- Guards the cable end of an underwater light sensor against knocks of 50 N. The sensor is watertight by itself.
- Sensor: barrel M18 × 1, standing 11 mm above its lock nut (22 mm across flats). On its end are a cable boot, 6 mm wide and 3 mm high, and a small adjusting screw beside it.
- Cable: 3.5 mm, leaving straight up from the middle. A plug, 9 mm wide, is wired on its far end.
- To adjust the sensor, a student removes the part by hand at the poolside; it mustn't get lost.
- The next sensor's axis is 29.7 mm away.
- Four to a robot, so 600 a year.

A cap on the sensor's own thread needs no other fastening, and if the cable runs through it, it can't get lost. Unscrewed, it slides up the cable and frees the adjusting screw.

I turn it from ABS bar: tough enough for knocks, and light at the end of a long arm. It is 21 mm across, so 1.5 mm of wall stands outside the M18 thread, and 8.7 mm is left to the next cap for fingers.

The thread is 12.5 mm deep, so the cap reaches the lock nut and all 11 mm of barrel hold it. A knock then goes into the barrel and not into the boot. Behind the thread a 17 mm bore goes on to 15 mm, which leaves 1 mm above the boot. The 2 mm roof has a 3.7 mm hole that lets the cable slide. The 9 mm plug can't pass it, so the cap goes on the cable before the plug is wired, and the plug then keeps it there. The top edge is rounded to 2 mm, so that it glances off a wall.

CAD program (FreeCAD, mm):

```python
"""Sensor cap. It guards the cable boot and trimmer of the sensor, which is sealed by its maker. It unscrews by hand and slides up the cable, so that the range can be set."""

import FreeCAD as App
import Part
from FreeCAD import Vector

CABLE_HOLE = 3.7
SENSOR_D = 18
GUARD_D, GUARD_H, GUARD_THREAD_L, GUARD_DEPTH, GUARD_ROUND = 21, 17, 12.5, 15, 2

cap = Part.makeCylinder(GUARD_D / 2, GUARD_H)
top_edges = [e for e in cap.Edges if e.CenterOfMass.z > GUARD_H - 0.01]
cap = cap.makeFillet(GUARD_ROUND, top_edges)

cap = cap.cut(Part.makeCylinder(SENSOR_D / 2, GUARD_THREAD_L + 1, Vector(0, 0, -1)))
cap = cap.cut(Part.makeCylinder((SENSOR_D - 1) / 2, GUARD_DEPTH + 1, Vector(0, 0, -1)))
cap = cap.cut(Part.makeCylinder(CABLE_HOLE / 2, GUARD_H + 2, Vector(0, 0, -1)))

result = cap
Part.show(result)
```
